- Where it sits: on a fixed plastic post, between the end of a turning acetal sleeve and a wire clip that holds the sleeve on.
- Datum: post axis and sleeve end, mm.
- Post: 11.5 diameter.
- Sleeve end: a flat ring from 11.8 to 15.8 diameter.
- Clip: round spring wire, 1.3 thick. Its underside can rise to 1.46 above the sleeve end. It touches only along narrow lines and often stands still while the sleeve turns.
- End float wanted for the sleeve: 0.3 to 0.7.
- Two pawl heels beside the post come within 8.5 of its axis.
- Load: the rotor's weight and vibration; the rope pulls square to the axis.
- Damp sawdust and oil, 10,000 starts.
- 100,000 a year.

A bare wire would wear a track into the acetal, so this ring offers it a hard face and spreads its touch over the whole sleeve end. Mild steel DC01 is enough for so light a load, and nickel plating keeps it from rusting.

The bore of 11.8 mm turns freely on the 11.5 mm post. The outside of 16 mm covers the sleeve end and still clears the pawl heels when the play is taken up. At 0.91 mm thick, it leaves 1.46 − 0.91 = 0.55 mm of end float.

It is pierced and blanked in one stroke. The web of 2.1 mm is more than twice the thickness, so it stays flat in the die. Tumbling takes off the burr, which would otherwise scrape the sleeve.

The part in OpenSCAD (millimetres):

```openscad
// Thrust washer.

$fn = 96;

post_d = 11.5;
play = 0.3;
washer_d = 16;
washer_t = 0.91;
washer_bore = post_d + play;

eps = 0.01;

difference() {
    cylinder(d = washer_d, h = washer_t);
    translate([0, 0, -eps])
        cylinder(d = washer_bore, h = washer_t + 2 * eps);
}
```
